- Closes the underside of a palm-sized drone's nose, and holds its downward sensors and speaker. 500,000 a year.
- Datum: the ground under the aircraft's middle; x across, y aft, z up.
- Body: flat underside at z 16.5, 34 wide; two bosses with 1.1 pilots at x ±8.8, y −24.
- Sensor board: 26.4 x 9 x 0.8, middle at y −31.2, underside z 10.4, holes at x ±10.6, y −30, for 4 mm screws. Its 4 mm lens is at x −3.4, y −29.8; a 7.8 x 5.4 window goes at x 4.
- Speaker: 15 x 6 x 2.5, heard from outside.
- Battery: front y −19, sole z 0. Its plug, 11 wide, hangs ahead of it down to z 12.5 and must reach it.
- The main camera looks down past the front: stay behind a 45° plane that runs down and aft from y −44, z 16.5.
- A 2 N press at y −38.9 must not tip the 135 g aircraft (centre of mass y +2).
- Landing: 33 N on all ground contacts.

The tipping rule comes first. For 2 N at 38.9 mm ahead against 1.32 N of weight, the front support must lie at least 23 mm ahead of the middle. The battery's edge at 19 mm fails. The two screw wells therefore run on down to the ground as feet, 5 mm across, whose front edges stand at 26.5 mm. Even the whole 33 N on both feet gives only about 1.6 MPa.

The chin is a PA6 injection moulding with 0.75 mm walls, open at the top. Its front slopes at 45° to stay out of the camera's view. That slope also carries the speaker, between two ribs and behind five slots.

The sensor board's screws need deeper pilots than the shell has room for, so their bosses stand 1.55 mm below the sole. That is still well clear of the ground. A notch in the rear wall lets the battery meet its plug.

The model, in FreeCAD:

```python
"""Chin."""

import math
import FreeCAD as App
import Part
from FreeCAD import Vector

WALL = 0.75
DRAFT = 1
SIDE = 17.3
SKIRT = 16.5
SHELL_GRIP = 1.2
BOSS_D, PILOT_D, CLEAR_D, HEAD_ROOM, SELF_TAP_L = 3.2, 1.1, 1.6, 3.1, 4  # for 1.4 thread-forming screws
THIN_BOARD = 0.8
CHIN_SCREWS = [(8.8, -24), (-8.8, -24)]
SPEAKER_W = 15
GRILLE_SLOTS, GRILLE_PITCH, GRILLE_Y, GRILLE_L = 5, 2.6, -39.4, 2.8
CHIN_Z, CHIN_FRONT, CHIN_BACK, CHIN_SOLE_W, FOOT_D = 7.5, -43.1, -19.4, 31, 5  # its front lies at 45 degrees, just outside the camera's view straight down
WINDOW_Y = -29.8
WINDOW_W = 7.8
WINDOW_L = 5.4
WINDOW_T = 1.05
DOWN_CAMERA_X, DOWN_LENS_D, RANGER_X = -3.4, 4, 4
RANGER_H = 1
RANGER_GAP = 0.85
SENSOR_Z = CHIN_Z + WINDOW_T + RANGER_GAP + RANGER_H
SENSOR_SCREWS = [(10.6, -30), (-10.6, -30)]
PACK_BOARD_Z = 11.7
PLUG_W = 11


def rounded_rectangle(width, length, radius, centre):
    """A level wire around its centre."""
    x, y = width / 2 - radius, length / 2 - radius
    arcs = []
    for cx, cy, angle in ((x, y, 0), (-x, y, 90), (-x, -y, 180), (x, -y, 270)):
        circle = Part.Circle(centre + Vector(cx, cy, 0), Vector(0, 0, 1), radius)
        arcs.append(Part.Arc(circle, math.radians(angle), math.radians(angle + 90)))
    edges = []
    for arc, following in zip(arcs, arcs[1:] + arcs[:1]):
        edges += [arc.toShape(), Part.LineSegment(arc.EndPoint, following.StartPoint).toShape()]
    return Part.Wire(edges)


def posts(diameter, places, z0, z1, taper):
    """Round posts that narrow from z0 toward z1, or widen if the taper is negative."""
    height = abs(z1 - z0)
    direction = Vector(0, 0, z1 - z0)
    radius = diameter / 2
    if taper == 0:
        return [Part.makeCylinder(radius, height, Vector(x, y, z0), direction) for x, y in places]
    end = radius - height * math.tan(math.radians(taper))
    return [Part.makeCone(radius, end, height, Vector(x, y, z0), direction) for x, y in places]


def chin_front(z, depth):
    """The y and z of a point that lies that far behind the chin's front."""
    return CHIN_FRONT + SKIRT - z + depth, z


def chin_hull(wall):
    sections = []
    for z, width, back in ((CHIN_Z + wall, CHIN_SOLE_W, CHIN_BACK - 0.3 - wall), (SKIRT, 2 * SIDE - 0.6, CHIN_BACK - wall)):
        front, _ = chin_front(z, wall * math.sqrt(2))
        sections.append(rounded_rectangle(width - 2 * wall, back - front, 2.6 - wall, Vector(0, (front + back) / 2, z)))
    hull = Part.makeLoft(sections, True, True)
    sole_edges = [e for e in hull.Edges if e.BoundBox.ZMax < CHIN_Z + wall + 0.1]
    return hull.makeFillet(2.2 - wall, sole_edges)


pilot = SENSOR_Z + THIN_BOARD - SELF_TAP_L - 0.5
chin = chin_hull(0).cut(chin_hull(WALL))
chin = chin.fuse(posts(HEAD_ROOM + 2 * WALL, CHIN_SCREWS, SKIRT, CHIN_Z + 0.4, -0.6))
chin = chin.fuse(posts(FOOT_D, CHIN_SCREWS, 0, CHIN_Z + 0.4, -2))  # the screw wells run on as feet, level with the battery's sole
for z in (SENSOR_Z, pilot - WALL):
    chin = chin.fuse(posts(BOSS_D, SENSOR_SCREWS, z, CHIN_Z + 0.4, -DRAFT))
chin = chin.removeSplitter()
chin = chin.cut(posts(HEAD_ROOM, CHIN_SCREWS, SKIRT - SHELL_GRIP, -1, -0.6))
chin = chin.cut(posts(CLEAR_D, CHIN_SCREWS, SKIRT + 1, CHIN_Z, 0))
chin = chin.cut(posts(PILOT_D, SENSOR_SCREWS, SENSOR_Z + 1, pilot, 0))
window = rounded_rectangle(WINDOW_W + 0.2, WINDOW_L + 0.2, 1.5, Vector(RANGER_X, WINDOW_Y, CHIN_Z - 1))
chin = chin.cut(Part.Face(window).extrude(Vector(0, 0, 3)))
chin = chin.cut(posts(DOWN_LENS_D + 0.4, [(DOWN_CAMERA_X, WINDOW_Y)], CHIN_Z - 1, CHIN_Z + 2, 0))

# the plug's notch in the back wall widens toward the top
z0, z1 = PACK_BOARD_Z + 0.3, SKIRT + 1
low = (PLUG_W + 0.4) / 2
high = low + (z1 - z0) * math.tan(math.radians(DRAFT))
y = CHIN_BACK - 1.5
notch = Part.makePolygon([Vector(-low, y, z0), Vector(low, y, z0), Vector(high, y, z1), Vector(-high, y, z1), Vector(-low, y, z0)])
chin = chin.cut(Part.Face(notch).extrude(Vector(0, 3, 0)))

# the speaker's grille
slots = []
for i in range(GRILLE_SLOTS):
    x = (i - (GRILLE_SLOTS - 1) / 2) * GRILLE_PITCH
    corner = Vector(x - GRILLE_PITCH / 4, GRILLE_Y - GRILLE_L / 2, CHIN_Z)
    slots.append(Part.makeBox(GRILLE_PITCH / 2, GRILLE_L, SKIRT - CHIN_Z, corner))
chin = chin.cut(slots)

# ribs that centre the speaker
ribs = []
for s in (1, -1):
    x = s * (SPEAKER_W + WALL + 0.2) / 2 - WALL / 2
    points = [Vector(x, *chin_front(z, depth)) for z, depth in ((SKIRT - 1.5, WALL / 2), (SKIRT - 1.5, 3.7), (SKIRT - 5, WALL / 2))]
    ribs.append(Part.Face(Part.makePolygon(points + points[:1])).extrude(Vector(WALL, 0, 0)))
chin = chin.fuse(ribs).removeSplitter()

result = chin
Part.show(result)
```
